This part closes the top of a drone motor's spinning bell and joins magnet ring, shaft and propeller adapter. Heights count from the ring's top face, up positive.
- Magnet ring: 46 mm outside, 43 mm bore, glued on. Its magnets end at −3.
- Shaft: 4.015 mm where it is pressed in. A retaining clip on it has its lower face at +2.5.
- A spring washer, 5.3 mm across, bears on the cap at −2 around the shaft.
- Still copper coils reach up to −1, between radii of 10.5 and 18.3 mm.
- Adapter: a 22 mm flange seated at +2.5, with three 2.9 mm holes at 7 mm radius, 120 degrees apart.
- It passes 14 N of lift and 0.3 N m, at up to 7,500 rpm.
- Air must pass through to cool the coils.
- The finished bell is balanced to G6.3 by adding mass.
- 40 a year.

Everything here must run true, so the rim, the spigot and the shaft bore are turned in one chucking from 6061-T6. The spigot is 42.98 mm, which leaves 0.02 mm of play in the ring, and it reaches down to −2, 1 mm clear of the magnets.

The hub is 19.5 mm across and the full 4.5 mm thick. That gives the shaft its grip, the spring a face and the three M2.5 threads their depth. Outside the hub I recess the underside to a 2.5 mm web, which clears the coils by 1 mm. The recess also holds balancing putty, with the spigot wall behind it against the spin.

Six 8 mm vents lie at 15.3 mm radius, just outside the adapter's flange, so it covers none of them. The spokes between them still total about 48 mm of width. At that radius the torque is 0.3 / 0.0153 = 20 N, which is next to nothing on 120 mm² of metal.

The part in CadQuery (millimetres):

```python
"""Bell cap, the right way up, with the magnet ring's top face at z = 21.5. The finished bell is balanced to grade G6.3, with epoxy putty in this cap's recess."""

import math
import cadquery as cq

LEAD_IN = 0.3
BEARING_BORE = 4
BELL_D = 46
BELL_BORE = 43
BELL_SEAM = 21.5
BELL_TOP = 24
BELL_HUB_D, BELL_HUB_Z, BELL_RIM_BORE = 19.5, 19.5, 41
BELL_VENTS, BELL_VENT_D, BELL_VENT_R = 6, 8, 15.3
SPIGOT_PLAY = 0.02
ADAPTER_SCREW_R = 7


def polar(r, angle, centre=(0, 0)):
    return (centre[0] + r * math.cos(math.radians(angle)), centre[1] + r * math.sin(math.radians(angle)))


ADAPTER_SCREWS = [polar(ADAPTER_SCREW_R, a) for a in (30, 150, 270)]
SPIGOT_R = (BELL_BORE - SPIGOT_PLAY) / 2
BELL_OUTSIDE = [(SPIGOT_R - LEAD_IN, BELL_HUB_Z), (SPIGOT_R, BELL_HUB_Z + LEAD_IN), (SPIGOT_R, BELL_SEAM), (BELL_D / 2, BELL_SEAM), (BELL_D / 2, BELL_TOP - 1), (BELL_D / 2 - 1, BELL_TOP)]

bore = BEARING_BORE / 2
inside = [(bore + LEAD_IN, BELL_TOP), (bore, BELL_TOP - LEAD_IN), (bore, BELL_HUB_Z), (BELL_HUB_D / 2, BELL_HUB_Z), (BELL_HUB_D / 2, BELL_SEAM), (BELL_RIM_BORE / 2, BELL_SEAM), (BELL_RIM_BORE / 2, BELL_HUB_Z)]
cap = (
    cq.Workplane("XZ")
    .polyline(BELL_OUTSIDE + inside)
    .close()
    .revolve(360, (0, 0), (0, 1))
    .faces(">Z")
    .workplane(origin=(0, 0, BELL_TOP))
    .polarArray(BELL_VENT_R, 0, 360, BELL_VENTS)
    .hole(BELL_VENT_D)
    .pushPoints(ADAPTER_SCREWS)
    .hole(2.5)  # M2.5
)

result = cap
```
